The operator's platform hangs in front of the gantry's truck, and this member carries it. Origin: the outer face of an upright steel flange on the truck, at the flange's front edge, level with the platform sheet's underside. x runs outward, y forward, z up.

The flange runs back 430 from there and spans z = -131 to 84. The platform sheet lies on top and reaches y = 1335. Its cross ribs, 50 deep, butt on at x = 100. Bolts come down through the sheet, M8: at x = 36, y = 415 and 575 for the console, and at x = 53, y = 1230 and 1310 for the guard.

The rider puts 1200 N at x = 253, y = 1145. Platform and console weigh 210 kg, centred at y = 670. We make 30 a year.

The load hangs forward of the flange and also outboard of it, so the member bends and twists. A closed tube handles both. I saw stock 100 x 60 x 8 rectangular tube in S355 to 1741, with the 100 side flat under the sheet, so the ribs meet its outer face.

It reaches y = 1325, 10 short of the platform's front, and runs back 416 along the flange for a long weld. At the flange's front edge the moment is 1200 x 1.145 + 2060 x 0.67 = 2.75 kNm. With a section modulus of about 35,700 mm³ that is 77 MPa, still far below S355's yield.

A height of 70 would bring that down to 61 MPa, but 100 x 70 is not a stock size of tube, and 30 a year don't pay for a special rolling. At 60 the 50 deep ribs still fit. The cap that closes the tube's rear end has to be 60 high too, with its top level with the tube's; I ask that of its designer.

The 8 mm wall also takes the four M8 threads directly, so no nuts are needed inside a closed tube.

The part in CadQuery (millimetres):

```python
"""Runner. The brief's origin lies at (102, -330, 206) here, and forward is -y: the brief's y is -330 - y."""

import cadquery as cq


def both(offset, centre=0):
    return centre - offset, centre + offset


def grid(us, vs):
    return [(u, v) for u in us for v in vs]


PLATFORM_Y = (-1665, -612)
PLATFORM_TOP = 210
PLATFORM_THICK = 4
RUNNER_X = (102, 202)
RUNNER_Y = (PLATFORM_Y[0] + 10, 86)
RUNNER_HEIGHT = 60  # stock tube 100 x 60 x 8; 100 x 70 is not stocked
RUNNER_WALL = 8
POST_AT = (220, -825)
POST_BOLTS = grid(both(82, POST_AT[0]), both(80, POST_AT[1]))
HOOP_X = (155, 555)
HOOP_Y = -1600
HOOP_BOLTS = grid(HOOP_X, both(40, HOOP_Y))

PLATFORM_UNDER = PLATFORM_TOP - PLATFORM_THICK
RUNNER_WIDTH = RUNNER_X[1] - RUNNER_X[0]
RUNNER_LENGTH = RUNNER_Y[1] - RUNNER_Y[0]
RUNNER_END = (sum(RUNNER_X) / 2, RUNNER_Y[1], PLATFORM_UNDER - RUNNER_HEIGHT / 2)

bore = (
    cq.Workplane("XZ", origin=RUNNER_END)
    .rect(RUNNER_WIDTH - 2 * RUNNER_WALL, RUNNER_HEIGHT - 2 * RUNNER_WALL)
    .extrude(RUNNER_LENGTH)
    .edges("|Y")
    .fillet(RUNNER_WALL)
)

bolt_holes = (
    cq.Workplane("XY", origin=(0, 0, PLATFORM_UNDER))
    .pushPoints(HOOP_BOLTS[:2] + POST_BOLTS[:2])
    .circle(8 / 2)
    .extrude(-RUNNER_WALL)
)

result = (
    cq.Workplane("XZ", origin=RUNNER_END)
    .rect(RUNNER_WIDTH, RUNNER_HEIGHT)
    .extrude(RUNNER_LENGTH)
    .edges("|Y")
    .fillet(2 * RUNNER_WALL)
    .cut(bore)
    .cut(bolt_holes)
)
```
